The driven link of a small drawing arm, ten a year. The datum is the servo shaft, with the link's axis running from it to the elbow.
- A two-armed servo horn drives it from below: 32 mm over the tips, hub 7 mm, tips 4 mm, arms 1.5 mm thick. The head of its centre screw is 4 mm across. Hot-melt glue over the horn's arms bonds it to the link.
- At 50 mm it turns on a 4.95 mm journal between washers 11 mm across, which leave 3 mm for the link. A spring washer under the lower one presses it up with 5.5 N, and can give by a further 0.35 mm.
- A parallel link moves in the same plane. At the tightest fold its pin line is 11.3 mm from the axis. Its round end, of 5.5 mm radius, then lies 19 mm from the shaft.
- The nib pushes up with 0.3 N as far as 98 mm from the shaft, and drags with 0.15 N, 71 mm below the link.
- It is used indoors, and damp must not make it bind.

Light, flat and 3 mm thick: faced MDF sheet fits the space between the washers and can be routed without tooling. The horn seat and the elbow bore are cut in one set-up, which keeps the 50 mm true.

The seat is 0.5 mm deep with 0.2 mm of play round the horn, so it centres the link and carries the torque. A 4.5 mm hole clears the screw head, so it is the glue that holds the link on the horn; it also takes up the play. The elbow bore is reamed to 5 mm, 0.05 mm over the journal. Indoors, damp may thicken the sheet by about 0.1 mm; the spring washer gives way by more than that, and the bore widens with the sheet, so the joint stays free.

The outer edge is straight and the inner one is cut back, to a 7 mm neck. At the tightest fold the other link's end is 5.8 mm from the axis. A full 11.5 mm width would leave almost nothing there, while the taper leaves 3 mm. At the neck the nib loads give 33 N mm over 10.5 mm³, about 3 MPa. The end widens to 11.5 mm to back the washers.

The model, in build123d:

```python
"""Main arm. Its horn seat is up here, and down in the robot."""

from math import acos, atan2, cos, degrees, hypot, radians, sin
from build123d import *

sheet = 3  # white-faced MDF
blend = 2  # radius at the outline's corners, inside and outside
lead_in = 0.3  # chamfer at the mouths of holes
horn_hub_d = 7
horn_tip_d = 4
horn_span = 32
arm_length = 50
arm_width, arm_root_d, arm_root_shift, arm_taper_end = 7, 13, -5, 25
arm_end_length, arm_end_width, arm_overhang = 14, 11.5, 8.5
horn_seat_depth, horn_seat_play, horn_screw_hole = 0.5, 0.2, 4.5  # the seat centres and drives its link
link_bore = 5


def toward(start, length, angle):
    return start[0] + length * cos(radians(angle)), start[1] + length * sin(radians(angle))


FLIP = Rot(180, 0, 0)


def horn_outline(play=0):
    """The two tapered arms of a servo horn."""
    tip_x, hub_r, tip_r = (horn_span - horn_tip_d) / 2, horn_hub_d / 2 + play, horn_tip_d / 2 + play
    lean = degrees(acos((hub_r - tip_r) / tip_x))
    tip = [toward((tip_x, 0), tip_r, a) for a in (-lean, 0, lean)]
    hub = [toward((0, 0), hub_r, a) for a in (lean, 90, 180 - lean)]
    with BuildSketch(mode=Mode.PRIVATE) as outline:
        with BuildLine():
            for side in (1, -1):
                tips, hubs = ([(side * x, side * y) for x, y in points] for points in (tip, hub))
                ThreePointArc(*tips)
                Line(tips[2], hubs[0])
                ThreePointArc(*hubs)
                Line(hubs[2], (-tips[0][0], -tips[0][1]))
        make_face()
    return outline.sketch


def with_lead_in(d):
    """The sizes of a countersunk hole whose mouth is broken by the lead-in."""
    return {"radius": d / 2, "counter_sink_radius": d / 2 + lead_in, "counter_sink_angle": 90}


outer, tip = arm_end_width / 2, arm_length + arm_overhang
inner, shoulder = outer - arm_width, tip - arm_end_length
root = (arm_root_shift, outer - arm_root_d / 2)
to_taper = (arm_taper_end - root[0], inner - root[1])
tangent = toward(root, arm_root_d / 2, degrees(atan2(to_taper[1], to_taper[0]) - acos(arm_root_d / 2 / hypot(*to_taper))))
seat = horn_outline(horn_seat_play)
with BuildPart() as arm:
    with BuildSketch() as outline:
        with BuildLine():
            Polyline(tangent, (arm_taper_end, inner), (shoulder, inner), (shoulder, -outer), (tip, -outer), (tip, outer), (root[0], outer))
            ThreePointArc((root[0], outer), toward(root, arm_root_d / 2, 180), tangent)
        make_face()
        fillet(outline.vertices().filter_by(lambda v: v.X > 0), blend)
    extrude(amount=sheet)
    with BuildSketch(Plane.XY.offset(sheet)):
        add(seat)
    extrude(amount=-horn_seat_depth, mode=Mode.SUBTRACT)
    Hole(horn_screw_hole / 2)
    with Locations(Pos(arm_length, 0) * FLIP):
        CounterSinkHole(**with_lead_in(link_bore))

result = arm.part
```
